Design the forearm and rigid hand of a small teaching robot. Datum: the elbow axis, with the arm hanging down.

- The elbow servo is part of the forearm, its tail pointing down. Its ledge is 22 mm thick, with two through holes 16 mm apart, 24.5 below the axis. The thicker motor section ends 21.8 below the axis and the tail 27 below.
- The servo's horn and idler stay free for the upper arm's fork, whose free ends reach 13 mm from the axis. The fork's web lies 18.5 to 20 mm above the axis and reaches 10.5 mm forward of it. The elbow bends forward from 0 to 120°.
- A pupil's tool of up to 30 g is fixed to the front of the palm by two M2 screws, 14 mm apart and 60.6 below the axis.
- The hand may reach 75 mm below the axis.
- The servo stalls at 0.5 N m.
- One design should serve both arms: 200 a year, handled by children.

Both arms can use the same piece if it grips the servo symmetrically. I fold a channel from 1.5 mm 5052-H32, 22 mm inside, so its two side plates lie on the ledge. The plates start 22.1 mm below the axis, just past the motor section. Two long screws pass one plate and the ledge and bite in threads in the other plate, so no nuts are needed.

Lower down, the plates are joined at the front by a narrow knuckle bar and a palm, with a slit between them that suggests fingers. The hand ends at 66.5 mm and tapers toward a rounded tip. The tool threads sit on either side of a 7 mm square hole in the palm.

Strength is no issue: 0.5 N m loads the ledge screws with 500 / 16 = 31 N. The thickness is there for the M2 threads.

The part in CadQuery (millimetres):

```python
"""Forearm. Two side plates joined by the knuckle bar and the palm. Origin: the elbow axis."""

import math
import cadquery as cq

T = 1.5  # brackets; the inside radius of every bend is one thickness
M2, M2_CLEAR = 2, 2.4  # a bracket's thread is only 0.75 d long, but strips at 900 N: above the screw's proof load of 640 N
CASE = 11  # half the thickness at ledge and nose
LEDGE_Y, LEDGE_X = 24.5, 8  # two through holes
WIDE = 10.5  # half the depth of the side plates, front to back
HOLD = CASE + T  # outside of a flange on the ledge
HOLD_FROM, HOLD_IN = 22.1, 28  # from the shaft to that flange's upper edge, and to where its front edge begins to slope back
NOTCH_W, NOTCH_TO = 8, 33
FOREARM_L, HAND_TIP_Y = 66.5, 3
KNUCKLE, PALM, DIP = (43.5, 48), 52.2, 2.8
PALM_HOLE, PALM_HOLE_Z, PALM_THREAD_X = 7, 60.6, 7


def symmetric(half):
    """The points of a polygon from its right half."""
    return half + [(-x, z) for x, z in reversed(half)]


def bend(z0, z1):
    """The right-hand bend between a front wall and a side plate."""
    outer, inner = 2 * T * math.sqrt(0.5), T * math.sqrt(0.5)
    return (
        cq.Workplane("XY", origin=(0, 0, z0))
        .moveTo(flat, -WIDE)
        .threePointArc((flat + outer, edge - outer), (HOLD, edge))
        .lineTo(CASE, edge)
        .threePointArc((flat + inner, edge - inner), (flat, T - WIDE))
        .close()
        .extrude(z1 - z0)
    )


flat, edge = CASE - T, 2 * T - WIDE
top, low = -KNUCKLE[0], -KNUCKLE[1]
front = cq.Workplane("XZ", origin=(0, -WIDE, 0))

knuckle = (
    front.polyline(symmetric([(flat, top), (flat, low), (4.7, low), (2.4, low - DIP)]))
    .close()
    .extrude(-T)
)

palm = (
    front.polyline(symmetric([(flat, -FOREARM_L), (flat, -PALM), (4.8, -PALM), (2, -PALM - DIP)]))
    .close()
    .extrude(-T)
)
window = (
    front.pushPoints([(0, -PALM_HOLE_Z)])
    .rect(PALM_HOLE, PALM_HOLE)
    .extrude(-T)
    .edges("|Y")
    .fillet(0.5)
)
threads = (
    front.pushPoints([(-PALM_THREAD_X, -PALM_HOLE_Z), (PALM_THREAD_X, -PALM_HOLE_Z)])
    .circle(M2 / 2)
    .extrude(-T)
)
palm = palm.cut(window).cut(threads)

side = (
    cq.Workplane("YZ", origin=(CASE, 0, 0))
    .polyline([
        (edge, -FOREARM_L), (edge, -PALM), (edge + 1.5, -PALM), (edge + 1.5, low), (edge, low), (edge, top + 1),
        (-WIDE, -HOLD_IN), (-WIDE, -HOLD_FROM),
        (-NOTCH_W / 2, -HOLD_FROM), (-NOTCH_W / 2, -NOTCH_TO), (NOTCH_W / 2, -NOTCH_TO), (NOTCH_W / 2, -HOLD_FROM),
        (WIDE, -HOLD_FROM), (WIDE, -NOTCH_TO), (HAND_TIP_Y, -FOREARM_L)])
    .close()
    .extrude(T)
)
side = side.edges("|X and >Z").fillet(1)
side = (
    side.edges("|X")
    .edges(cq.selectors.BoxSelector(
        (CASE - 1, -NOTCH_W / 2 - 0.5, -NOTCH_TO - 0.5), (HOLD + 1, NOTCH_W / 2 + 0.5, -NOTCH_TO + 0.5)))
    .fillet(0.8)
)
side = side.edges("|X and <Z").edges(">Y").fillet(3)
side = side.union(bend(low, top)).union(bend(-FOREARM_L, -PALM))

arm = knuckle.union(palm).union(side).union(side.mirror("YZ"))

# Two long screws pass one flange and the servo's ledge, and bite in the other flange.
for x, d in ((-HOLD, M2), (CASE, M2_CLEAR)):
    arm = arm.cut(
        cq.Workplane("YZ", origin=(x, 0, 0))
        .pushPoints([(-LEDGE_X, -LEDGE_Y), (LEDGE_X, -LEDGE_Y)])
        .circle(d / 2)
        .extrude(T)
    )

result = arm
```
